Rear bearing of a small brushed motor; it also centres an encoder board on the shaft. Datum: inner floor of the cup in the end plate, with "in" toward the rotor and "out" toward the board.

- Cup: 11 mm bore, 3 mm deep, corner radius 0.4 mm, pressed from sheet. Its floor is 1 mm thick with a 7 mm hole.
- Shaft: 3.17 mm, hardened and ground, up to 8,000 rpm. It must slide freely lengthwise.
- Radial load: 5 N running, 20 N for half a second.
- Commutator: ends 4.5 mm in from the datum.
- Board: 6.7 mm hole, from 1.6 to 3.2 mm out. It should lie within 0.05 mm of the shaft's centre, play in the shaft's bearing aside.
- No relubrication. 60,000 a year.

High speed, light load and no relubrication point to oil-filled sintered bronze, pressed and sized. Making bearing and board spigot in one piece avoids a second fit between them.

The body is 3.5 mm long, which leaves 1 mm to the commutator. It is 11.095 mm across, tight enough to hold in a sheet-metal cup, and its 0.4 mm edges clear the cup's corner. The bore is 3.205 mm, 0.035 over the shaft, so the shaft can slide. It carries over 2.9 mm: 20 / (3.17 x 2.9) = 2.2 MPa at peak.

A nose of 6.6 mm passes the 7 mm hole and reaches 3 mm out. It enters the board by 1.1 mm at full diameter, with 0.05 mm a side. It stops 0.2 mm short of the board's rear face. Inside, the nose is opened to 3.6 mm, so only the body, backed by the cup, touches the shaft.

CAD program (CadQuery, mm):

```python
"""Motor bush. It stands on z = 0, and its nose hangs down from there, clear of the shaft."""

import cadquery as cq

LEAD_IN, LAND = 0.3, 0.15  # a lead-in ends in a small flat, as a powder press forms it
SHEET_PRESS = 0.095
CAN_T = 1
PILOT_D = 13
CUP_R = 0.4
MOTOR_BUSH_D, MOTOR_BUSH_BORE, MOTOR_BUSH_L = PILOT_D - 2 * CAN_T, 3.205, 3.5  # the rear bush, in which the shaft is free to slide
NOSE_D, NOSE_BORE, NOSE_L = 6.6, 3.6, 3  # the bush's nose centres the encoder board on the shaft

stock = 0.0

r = (MOTOR_BUSH_D + SHEET_PRESS) / 2
bore = MOTOR_BUSH_BORE / 2 - stock
nose = NOSE_D / 2

result = (
    cq.Workplane("XZ")
    .polyline([
        # the nose, from its bore outwards
        (NOSE_BORE / 2, -NOSE_L),
        (nose - LAND - LEAD_IN, -NOSE_L),
        (nose - LAND, LEAD_IN - NOSE_L),
        (nose, LEAD_IN - NOSE_L),
        (nose, 0),
        # the outside of the bush
        (r - LAND - CUP_R, 0),
        (r - LAND, CUP_R),
        (r, CUP_R),
        (r, MOTOR_BUSH_L - CUP_R),
        (r - LAND, MOTOR_BUSH_L - CUP_R),
        (r - LAND - CUP_R, MOTOR_BUSH_L),
        # the bore, from the top down
        (bore + LAND + LEAD_IN, MOTOR_BUSH_L),
        (bore + LAND, MOTOR_BUSH_L - LEAD_IN),
        (bore, MOTOR_BUSH_L - LEAD_IN),
        (bore, LEAD_IN),
        (NOSE_BORE / 2, LEAD_IN),
    ])
    .close()
    .revolve(360, (0, 0, 0), (0, 1, 0))
)
```
